A server's fans shake the sheet they hang on, and the drives nearby dislike it. Design the mount that goes between them: four to a fan, six fans, 96,000 a year.

Take z = 0 at the front of the 1 mm wall, which has a 3.4 mm hole. Ahead of it come 3 mm of foam, squeezed to 2 mm, then the fan's 4 mm flange, also with a 3.4 mm hole, from z = -2 to -6. The fan's next flange is 22 mm further forward. Its barrel between the flanges is 39.6 mm across, and the holes lie on a 32 mm square about its axis. Behind the wall there is 45 mm free. The fan is 56 mm long and stands 0.7 mm clear of the floor.

A fan weighs 85 g, so each mount carries about 0.2 N of weight. The squeezed foam and the fan's own air, at up to 900 Pa, also push the fan away from the wall, and the mounts must hold it. A technician must pull a fan off and fit a new one by hand, in air of up to 50 °C.

Soft foam squeezed by a third pushes back with some 5 kPa: on the flange's 430 mm² that is about 2 N, or 0.5 N a mount. The air adds at most 900 Pa on the fan's 38 mm bore, which is 1 N, or 0.3 N a mount. Together that is 0.8 N. The fan also hangs by its rear end, with its middle 30 mm ahead of the wall: 0.83 N x 30 / 32 is 0.8 N, which adds 0.4 N to each upper mount and takes 0.4 N off each lower one. An upper neck's 9.1 mm² thus bears 1.2 N, or 0.13 MPa. Silicone bears several MPa, so softness matters and strength hardly does. At a modulus of some 1.5 MPa the 7 mm necks stretch by 0.6 mm above and 0.2 mm below, which leaves the foam squeezed to 2.6 mm and 2.2 mm. A firm foam would stretch them further, so the foam must be a soft one.

That tilts the fan, and its front end sinks by 0.4 x 56 / 32 = 0.7 mm, so it can touch the floor and shake it. A 1 mm strip of the same soft foam must therefore lie on the floor under the fans' front flanges. Squeezed to 0.7 mm, it pushes up with some 5 kPa on 160 mm², or 0.8 N, and 0.83 x 30 / 56 = 0.4 N is enough to carry that end. Silicone stays soft at 50 °C, and it can be squeezed through a hole smaller than itself.

A 3.4 mm neck fills the holes in flange and wall. At each end a barb 5 mm across holds behind the sheet, then tapers into a thin tail that ends 12 mm past the flange or wall. The fitter pulls on the tail, which stretches and thins the barb until it pops through. The front tail fits in the 22 mm between the fan's flanges. The barb clears the barrel by 22.6 - 19.8 - 2.5 = 0.3 mm.

A 4.4 mm bead lies against the flange's rear face. It traps the flange, so the mounts stay on the fan while it is offered up to the wall.

It is moulded in one piece, parted along its axis.

CAD program (CadQuery, mm):

```python
"""Isolator."""

import cadquery as cq

T = 1
FAN_GAP = 2


def turned(points):
    """The outline (radius, z) revolved about z."""
    return cq.Workplane("XZ").polyline(points).close().revolve(360, (0, 0, 0), (0, 1, 0))


end = [(1.7, 0), (2.5, 0), (2.5, 0.6), (1.2, 3), (1, 12), (0, 12)]  # a barb and a tail to pull it by
bead = [(1.7, -FAN_GAP), (2.2, -FAN_GAP), (1.7, 0.8 - FAN_GAP)]
isolator = turned([*[(r, -FAN_GAP - 4 - z) for r, z in reversed(end)], *bead, *[(r, T + z) for r, z in end]])

result = isolator
```
